Closing the back of a servo motor, this bracket carries the rear bearing and the encoder. Measure from the housing's rear end face and the axis.

- Housing: aluminium, socket 163 across and 8 deep; M8 threads at (±45.5, ±78.5); a 4 mm dowel at (78.5, 45.5) stands out 4 mm.
- Bearing: 72 across, 17 wide, from 22 to 5 in front of the face. Its outer ring must slide. A wave washer behind it takes 3 mm and pushes with 160 N.
- Encoder seat: flat face 8 behind, sealed by an O-ring of 76 bore; pilot 29.7 across; M4 screws at (±36, ±27), and two M3 screws opposite each other at radius 30.5, at (21.6, 21.6) and (-21.6, -21.6).
- Winding links end 25 in front of the face.
- Radial load 450 N; about 115 °C; joints tight to IP65.
- 3,000 a year.

The bearing must still slide, without rattling, at 115 °C. An aluminium seat would open by about 72 × 11 × 10⁻⁶ × 95 = 0.075 mm. Cast iron grows almost with the bearing, so the bore can be 72.02 mm.

Sand casting gives the hub, rim and plate in one piece, with 1.5 degrees of draft and 2.5 mm left on machined faces. The hub is 86 mm across, which puts 7 mm of iron round the bearing, and it ends 3 mm short of the winding links. The annular pocket between hub and rim saves iron.

The spigot is 162.98 mm across and 7 mm long, with an O-ring groove. The plate is 7.5 mm thick where it lies on the housing and 11.5 mm inside the spigot, which keeps the M4 holes blind. A pad 102 mm across stands slightly above it and is faced at 8 mm, so the plate round it can stay as cast. Spot faces take the M8 heads. Two bosses with M10 threads stand at shaft height.

CAD program (build123d, mm):

```python
"""Rear bracket."""

import math
from functools import cache
from build123d import *

PITCH = {3: 0.5, 4: 0.7, 5: 0.8, 6: 1, 8: 1.25, 10: 1.5, 16: 2}
TAP_DRILL = {3: 2.5, 4: 3.3, 5: 4.2, 6: 5, 8: 6.8, 10: 8.5, 16: 14}
CLEAR = {3: 3.4, 4: 4.5, 5: 5.5, 6: 6.6, 8: 9}
DRILL_POINT = 140
SAND_STOCK = 2.5
SAND_DRAFT = 1.5
FLANGE_CORNERS = 233
HOUSING_W = 172
FLAT_W = 116
TOP = HOUSING_W / 2
TIE_X, TIE_Y = 45.5, 78.5  # the M8 screws into the housing
TIES = [(i * TIE_X, j * TIE_Y) for j in (1, -1) for i in (-1, 1)]
DOWEL = (TIE_Y, TIE_X)
DOWEL_HOLE = 4.1
DOWEL_HOLE_DEPTH = 4.5
SPIGOT_D = 163
SPIGOT_L = 7
SPIGOT_PLAY = 0.02
SPIGOT_GROOVE_D = 159.8
SPIGOT_GROOVE_W = 2.65
SPIGOT_GROOVE_FROM = 2
REAR_BEARING = (35, 72, 17)
SLIDING_SEAT_PLAY = 0.02
WAVE_HIGH = 3
REAR_T, REAR_PLATE_T, REAR_RECESS_R, REAR_SPOT, REAR_SPOT_FLOOR, REAR_PAD_D = 8, 7.5, 9, 18, 6, 102
BOSS_X, BOSS_D, BOSS_END, BOSS_NOSE_R = 73, 21, 27.5, 5.5
BOSS_THREAD = 15  # M10
REAR_HUB_D, REAR_HUB_L, REAR_WEB, REAR_RIM_D, REAR_THROAT = 86, 22, 4, 151, 30
COVER_SCREWS = [(i * 36, j * 27) for j in (1, -1) for i in (-1, 1)]
COVER_THREAD = 7.5
SPRING_FOOT_X = 30.5
SPRING_TURN, SPRING_THREAD = 45, 7
UP = (Align.CENTER, Align.CENTER, Align.MIN)
DOWN = (Align.CENTER, Align.CENTER, Align.MAX)
FLIP = Rot(180, 0, 0)


def polar(r, degrees):
    return r * math.cos(math.radians(degrees)), r * math.sin(math.radians(degrees))


def around(d, count, first=0):
    return [polar(d / 2, first + 360 * k / count) for k in range(count)]


def lean(depth, degrees):
    return depth * math.tan(math.radians(degrees))


def profile(points, rounded=(), radius=0):
    """A half section (radius, z) to revolve about z; the corners listed in rounded get the radius."""
    with BuildSketch(Plane.XZ) as half:
        with BuildLine():
            Polyline(*points, close=True)
        make_face()
        if rounded:
            fillet([v for v in half.vertices() if any(math.dist((v.X, v.Y), points[k]) < 1e-6 for k in rounded)], radius)
    return half.sketch


def point_length(d):
    return lean(d / 2, 90 - DRILL_POINT / 2)


def drill_depth(d, thread):
    return thread + 3 * PITCH[d]


def drilled(d, depth):
    """What a drill takes out, from z = 0 down."""
    with BuildPart() as hole:
        revolve(profile([(0, 0), (d / 2, 0), (d / 2, -depth), (0, -depth - point_length(d))]), Axis.Z)
    return hole.part


def tapped(d, thread):
    """A blind coarse thread, from z = 0 down."""
    with BuildPart() as hole:
        add(drilled(TAP_DRILL[d], drill_depth(d, thread)))
        Cylinder(d / 2, thread, align=DOWN)
    return hole.part


def spring_feet():
    return around(2 * SPRING_FOOT_X, 2, SPRING_TURN)


def spigot_profile():
    """A bracket's spigot from its root to its end, with the lead-in."""
    r = (SPIGOT_D - SPIGOT_PLAY) / 2
    return [(r, 0), (r, SPIGOT_L - 1), (r - 0.6, SPIGOT_L)]


def spigot_groove(root, way):
    a, b = root + way * SPIGOT_GROOVE_FROM, root + way * (SPIGOT_GROOVE_FROM + SPIGOT_GROOVE_W)
    return [(SPIGOT_GROOVE_D / 2, a), (SPIGOT_D, a), (SPIGOT_D, b), (SPIGOT_GROOVE_D / 2, b)]


def rear_bore_profile():
    r, floor = (REAR_BEARING[1] + SLIDING_SEAT_PLAY) / 2, REAR_BEARING[2] + WAVE_HIGH - REAR_HUB_L
    return [(r + 0.6, -REAR_HUB_L), (r, 1 - REAR_HUB_L), (r, floor), (REAR_THROAT / 2, floor), (REAR_THROAT / 2, REAR_T + 2 * SAND_STOCK)]


@cache
def rear_casting():
    """The rear bracket as it leaves the sand; it parts at the plate's inner face."""
    rim, end = -SPIGOT_L - SAND_STOCK, -REAR_HUB_L - SAND_STOCK
    spigot, bore, floor = SPIGOT_D / 2 + SAND_STOCK, REAR_BEARING[1] / 2 - SAND_STOCK, rear_bore_profile()[2][1] - SAND_STOCK
    with BuildPart() as casting:
        with BuildSketch() as plate:
            Rectangle(HOUSING_W + 0.6, FLAT_W + 1.2)
            Rectangle(FLAT_W + 1.2, HOUSING_W + 0.6)
            fillet([v for v in plate.vertices() if max(abs(v.X), abs(v.Y)) < TOP], REAR_RECESS_R)
            fillet([v for v in plate.vertices() if max(abs(v.X), abs(v.Y)) > TOP], 1.5)
        extrude(plate.sketch, REAR_PLATE_T, taper=SAND_DRAFT)
        fillet(casting.faces().sort_by(Axis.Z)[-1].edges(), 0.8)
        extrude(plate.sketch, -SAND_STOCK, taper=SAND_DRAFT)
        with Locations((0, 0, REAR_PLATE_T)):
            Cone(REAR_PAD_D / 2, REAR_PAD_D / 2 - 0.5, REAR_T + SAND_STOCK - REAR_PLATE_T, align=UP)
            with Locations((-BOSS_X, 0), (BOSS_X, 0)):
                Cone(BOSS_D / 2 + 0.3, BOSS_D / 2 - 0.3, BOSS_END + SAND_STOCK - REAR_PLATE_T, align=UP)
        fillet([e for e in casting.edges().filter_by(GeomType.CIRCLE) if abs(e.radius - BOSS_D / 2 - 0.3) < 0.01], 1.5)
        fillet(casting.edges().group_by(Axis.Z)[-1], BOSS_NOSE_R)
        revolve(profile([(0, -SAND_STOCK), (spigot, -SAND_STOCK), (spigot - 0.3, rim), (REAR_RIM_D / 2, rim), (REAR_RIM_D / 2 - 0.3, -REAR_WEB),
                         (REAR_HUB_D / 2 + 0.7, -REAR_WEB), (REAR_HUB_D / 2, end), (bore, end), (bore - 0.8, floor), (0, floor)], [4, 5, 8], 3), Axis.Z)
    return casting.part


far, rim = FLANGE_CORNERS, REAR_RIM_D / 2 - 2
with BuildPart() as bracket:
    add(rear_casting())
    spigot = [(r, -z) for r, z in spigot_profile()]
    revolve(profile([(far, 0), *spigot, (rim, -SPIGOT_L), (rim, -REAR_HUB_L), *rear_bore_profile(), (0, REAR_T + 2 * SAND_STOCK), (0, -far), (far, -far)]), Axis.Z, mode=Mode.SUBTRACT)
    revolve(profile(spigot_groove(0, -1)), Axis.Z, mode=Mode.SUBTRACT)
    with Locations((0, 0, REAR_T)):
        Cylinder(REAR_PAD_D / 2 + 1, SAND_STOCK, align=UP, mode=Mode.SUBTRACT)
        with Locations(*COVER_SCREWS):
            add(tapped(4, COVER_THREAD), mode=Mode.SUBTRACT)
        with Locations(*spring_feet()):
            add(tapped(3, SPRING_THREAD), mode=Mode.SUBTRACT)
    with Locations((-BOSS_X, 0, BOSS_END), (BOSS_X, 0, BOSS_END)):
        Cylinder(BOSS_D, SAND_STOCK, align=UP, mode=Mode.SUBTRACT)
        add(tapped(10, BOSS_THREAD), mode=Mode.SUBTRACT)
    with Locations(*TIES):
        Cylinder(CLEAR[8] / 2, REAR_T, align=UP, mode=Mode.SUBTRACT)
        with Locations((0, 0, REAR_SPOT_FLOOR)):
            Cylinder(REAR_SPOT / 2, REAR_T, align=UP, mode=Mode.SUBTRACT)
    with Locations(Pos(*DOWEL) * FLIP):
        add(drilled(DOWEL_HOLE, DOWEL_HOLE_DEPTH), mode=Mode.SUBTRACT)

result = bracket.part
```
